Background: a toy loader has two sham hydraulic rams that follow its arms and carry no load. This piece is the lower, black half of both. Datum: the rams' lower pivot axis, at the toy's middle.

- Pivot seat: a slot 3.0 mm wide in the chassis, from x −7 to 7, closed 1.5 mm above the axis.
- Bonnet and towers: out to x ±8, except around the arms' pivot, 2.5 mm ahead of the axis and 13.5 mm above it. There the towers' bosses, 6.0 mm across, reach x ±9.9, and the arms' hubs, 6.4 mm across, run outward from x ±10.1.
- Rods: 2.0 mm across, at x ±10.2. Their tips travel from 8.9 mm beyond the pivot, with the arms up, to 7.5 mm behind it, with the arms down.
- The arm's boss comes within 14.5 mm of the pivot, from x 11.4 outward.
- The rods must slide freely, stay guided over 3 mm or more, and never jam.
- Behind the pivot there is room for 8 mm, out to x 12.5.
- One for each toy, 60,000 a year.

Two loose barrels would each need a pivot. Joined by a shaft they are one piece that drops into the slot and stays there once the bonnet closes it. Acetal slides on the rods without grease, and is black right through.

The shaft is 2.8 mm across in the 3.0 mm slot. Each barrel is 4 mm across, which leaves 0.2 mm to the towers' sides. With the arms up, its axis passes 5.6 mm from the arms' pivot, so it clears the hubs there by 5.6 − 2 − 3.2 = 0.4 mm. It ends 14.3 mm from the pivot, just short of the arm's boss. With the arms up, 14.3 − 8.9 = 5.4 mm of rod is still inside.

With the arms down, the rod needs 7.5 mm behind the pivot. The barrel stops at 5 mm with an open tail, and the tip passes out. The open tail also lets the mould hold its long core pins at both ends.

The bore narrows from 2.45 mm at the tail to 2.11 mm at the mouth. That is draft for the pins, and it puts the closest fit where the rod enters, so the ram looks straight and doesn't bind.

CAD program (OpenSCAD, mm):

```openscad
// Lift barrels.

$fn = 96;
eps = 0.01;

DRAFT = 1;
PLAY = 0.2;
ARM_X = 11.4;
SHAFT_D = 2.8;
LIFT_ROD_D = 2;
LIFT_BARREL_D = 4;
LIFT_BARREL_TAIL = -5;
LIFT_BARREL_L = 14.3;
LIFT_RAM_X = ARM_X - PLAY - LIFT_ROD_D / 2;

module barrel(d, tail, mouth) {
    tail_r = 0.4;
    mouth_r = 0.2;
    rotate_extrude()
        hull() {
            translate([0, tail]) square([d / 2 - tail_r, mouth - tail]);
            translate([d / 2 - tail_r, tail + tail_r]) circle(tail_r);
            translate([d / 2 - mouth_r, mouth - mouth_r]) circle(mouth_r);
        }
}

module lift_bore() { // open at the tail, and narrowest at the mouth, where it guides the rod
    r = (LIFT_ROD_D + 0.45) / 2;
    l = LIFT_BARREL_L - LIFT_BARREL_TAIL;
    slope = tan(DRAFT / 2);
    translate([0, 0, LIFT_BARREL_TAIL - eps])
        cylinder(h = l + 2 * eps, r1 = r + eps * slope, r2 = r - (l + eps) * slope);
}

module barrels() {
    difference() {
        union() {
            rotate([0, 90, 0])
                cylinder(h = 2 * LIFT_RAM_X, d = SHAFT_D, center = true); // one shaft joins both barrels
            for (x = [-LIFT_RAM_X, LIFT_RAM_X])
                translate([x, 0, 0]) barrel(LIFT_BARREL_D, LIFT_BARREL_TAIL, LIFT_BARREL_L);
        }
        for (x = [-LIFT_RAM_X, LIFT_RAM_X])
            translate([x, 0, 0]) lift_bore();
    }
}

barrels();
```
